- One of four legs under a bathroom vanity; 4,000 a year.
- Datum: the joint with the corner post above. The post is 52 mm square. Its underside has two 12 mm holes, 31 mm deep, 10 mm in front of and behind its centre.
- The floor lies 163 mm below the joint.
- Between leg and floor goes a bought levelling glide with a base 4 mm high. Its M10 stud is 30 mm long. Its knock-in nut has a 13 mm barrel and a flange 22 mm across and 1 mm thick, which must bear fully on the leg.
- Load: 1440 N straight down, and a 400 N knock from any side near the floor.
- It should look like furniture, lighter toward the floor, and a slight misalignment with the post shouldn't show.
- Wet floors, mops and shoes.

The knock governs: 400 N x 0.158 m gives 63 N m at the joint. I bore the top for two 12 x 60 mm dowels, which also stop the leg from turning. At 3 MPa in the glue they hold about 118 N m in their weaker direction.

Beech stands the knocks. The leg is sawn from 52 mm square stock, 158 mm long, which leaves 5 mm for the glide's base and flange. The top 17 mm is necked to 42 mm square, so a shadow line hides small errors against the post. The neck still leaves 5 mm of wood outside the dowel holes.

From 23 mm down, all four faces taper to a 34 mm foot. With its edges rounded by 3 mm, the foot keeps a flat of about 28 mm for the 22 mm flange. The 13 mm bore is 32 mm deep, so the stud doesn't bottom when it is screwed right in. Painted black with the case.

The model, in OpenSCAD:

```openscad
// Leg.

$fn = 96;

LEG_H = 163;
POST = 52;
NECK = 42;
NECK_H = 17;
NECK_COVE = 2;
LEG_ROUND = 3;
TAPER_FROM = 23;
FOOT = 34;
LEG_DOWEL_D = 12;
LEG_DOWEL_L = 60;
LEG_DOWELS_Y = [-10, 10]; // two dowels hold each leg square to its post
GLIDE_H = 5;
GLIDE_STUD = 30;
GLIDE_NUT_D = 13;

eps = 0.01;

ledge = -NECK_H;
foot = GLIDE_H - LEG_H;
taper = atan((POST - FOOT) / 2 / (-TAPER_FROM - foot));
foot_round_x = FOOT / 2 + LEG_ROUND * (tan(taper) - 1 / cos(taper));

// Points of an arc; first = 1 leaves out the start point.
function arc(centre, r, from, to, first = 0, steps = $fn / 4) = [
    for (i = [first : steps])
        let (a = from + (to - from) * i / steps)
        centre + r * [cos(a), sin(a)]
];

// Right side of the outline, from the top down to the foot.
half = concat(
    [[NECK / 2, 0]],
    arc([NECK / 2 + NECK_COVE, ledge + NECK_COVE], NECK_COVE, 180, 270),
    arc([POST / 2 - LEG_ROUND, ledge - LEG_ROUND], LEG_ROUND, 90, 0, first = 1),
    [[POST / 2, -TAPER_FROM]],
    arc([foot_round_x, foot + LEG_ROUND], LEG_ROUND, -taper, -90)
);

module outline() {
    rotate([90, 0, 0])
        linear_extrude(height = 2 * POST, center = true)
            polygon(concat(
                half,
                [for (i = [len(half) - 1 : -1 : 0]) [-half[i][0], half[i][1]]]
            ));
}

module leg() {
    difference() {
        intersection() {
            outline();
            rotate([0, 0, 90]) outline();
        }

        for (y = LEG_DOWELS_Y)
            translate([0, y, -(LEG_DOWEL_L / 2 + 1)])
                cylinder(d = LEG_DOWEL_D, h = LEG_DOWEL_L / 2 + 1 + eps);

        translate([0, 0, foot - eps])
            cylinder(d = GLIDE_NUT_D, h = GLIDE_STUD + 2 + eps);
    }
}

leg();
```
